Two legs of a palm-sized insect dummy hinge on one common crosswise axis, and this piece joins them and fixes them to the body. Take that axis and the midline as datum. Each leg's flat tongue, 1.7 mm thick with a 1.7 mm eye radius, laps against it 3.1 mm from the midline. A 1.2 mm thread-forming screw holds each one and reaches 2.2 mm inward. Its head seats on a brass sleeve, 1.9 mm across with a 1.25 mm bore, that passes through the tongue and stands on this piece. The tongues carry heels that need a flat stop 1.85 mm above the axis.

The body offers a pocket 3.6 mm long and 9.8 wide, its roof 2.6 mm above the axis and bevelled 0.4 mm along its edges, and a rib 2.8 mm wide whose face is 1.1 mm above it. One screw of the same thread, 4.5 mm long with a 3.0 × 0.4 mm head, comes from below into that rib. Legs get pushed with 1 N at the foot, up to 28 mm away. We need 60 a year.

Three screws meet in a block under 10 mm wide, so their lengths set the layout. The side screws end 0.9 mm from the midline. The vertical hole is 1.3 mm wide, so 0.27 mm remains between it and each tip.

The piece is sintered in PA12, which gives under a pushed leg where a brittle resin would snap, and needs no mould for 60 a year. The side pilots are 1.0 mm for the 1.2 mm thread.

The middle is cut to a waist 2.2 mm high. Its upper slot, 3.2 mm wide, straddles the rib. The lower one sinks the 0.4 mm screw head in a 0.6 mm recess. That leaves 2.3 mm of the screw for the rib.

Above each tongue an ear reaches out to 4.8 mm from the midline, the tongue's full thickness. Its underside is the flat stop for the heels. The top edges have 0.4 mm chamfers to enter the pocket and clear the bevels of its roof.

CAD program (OpenSCAD, mm):

```openscad
// Sternum. The breastplate of one segment: the boss of both roots, with their common axis along y at the origin, between two ears that stop their heels.

$fn = 96;
eps = 0.01;

// body-coxa
ROOT_HEAD = 3.0;  // diameter of the screw's head
ROOT_PILOT = 1.0;
ROOT_TONGUE = 1.7;
ROOT_BOSS = 3.1;
ROOT_EYE = 1.7;  // a radius, the boss's too
ROOT_FLOOR = 1.85;

LEAD_IN = 0.1;  // depth of the countersink at each hole's mouth, by which its screw enters
STERNUM_HALF = ROOT_BOSS + ROOT_TONGUE;
STERNUM_TOP = 2.6;  // top and waist from the roots' axis
STERNUM_WAIST = 1.1;
STERNUM_EDGE = 0.4;
STERNUM_HOLE = 1.3;
RECESS_GAP = 0.2;
SIDES = [-1, 1];


// A hole up from its countersunk mouth at that height.
module led_in_hole(d, mouth, depth) {
    rotate_extrude()
        polygon([
            [0, mouth - LEAD_IN],
            [d / 2 + 2 * LEAD_IN, mouth - LEAD_IN],
            [d / 2, mouth + LEAD_IN],
            [d / 2, mouth + depth],
            [0, mouth + depth]
        ]);
}

module pilot_hole() {
    led_in_hole(ROOT_PILOT, 0, ROOT_BOSS + 0.5);
}

// The plate that ends in the ears, chamfered around its top.
module plate() {
    height = STERNUM_TOP - ROOT_FLOOR;
    translate([0, 0, ROOT_FLOOR])
        hull() {
            linear_extrude(height - STERNUM_EDGE)
                square([2 * ROOT_EYE, 2 * STERNUM_HALF], center = true);
            linear_extrude(height)
                square([2 * (ROOT_EYE - STERNUM_EDGE), 2 * (STERNUM_HALF - STERNUM_EDGE)], center = true);
        }
}

// The boss, which reaches into the plate by eps.
module boss() {
    rotate([90, 0, 0])
        linear_extrude(2 * ROOT_BOSS, center = true) {
            circle(ROOT_EYE);
            translate([-ROOT_EYE, 0])
                square([2 * ROOT_EYE, ROOT_FLOOR + eps]);
        }
}

module sternum() {
    difference() {
        union() {
            plate();
            boss();
        }
        // recesses above and below the waist
        for (way = [-1, 1])
            translate([0, 0, way * (STERNUM_WAIST + STERNUM_TOP / 2)])
                cube([3 * ROOT_EYE, ROOT_HEAD + RECESS_GAP, STERNUM_TOP], center = true);
        for (side = SIDES)
            translate([0, side * ROOT_BOSS, 0])
                rotate([side * 90, 0, 0])
                    pilot_hole();
        led_in_hole(STERNUM_HOLE, -STERNUM_WAIST, 3 * STERNUM_WAIST);
    }
}

sternum();
```
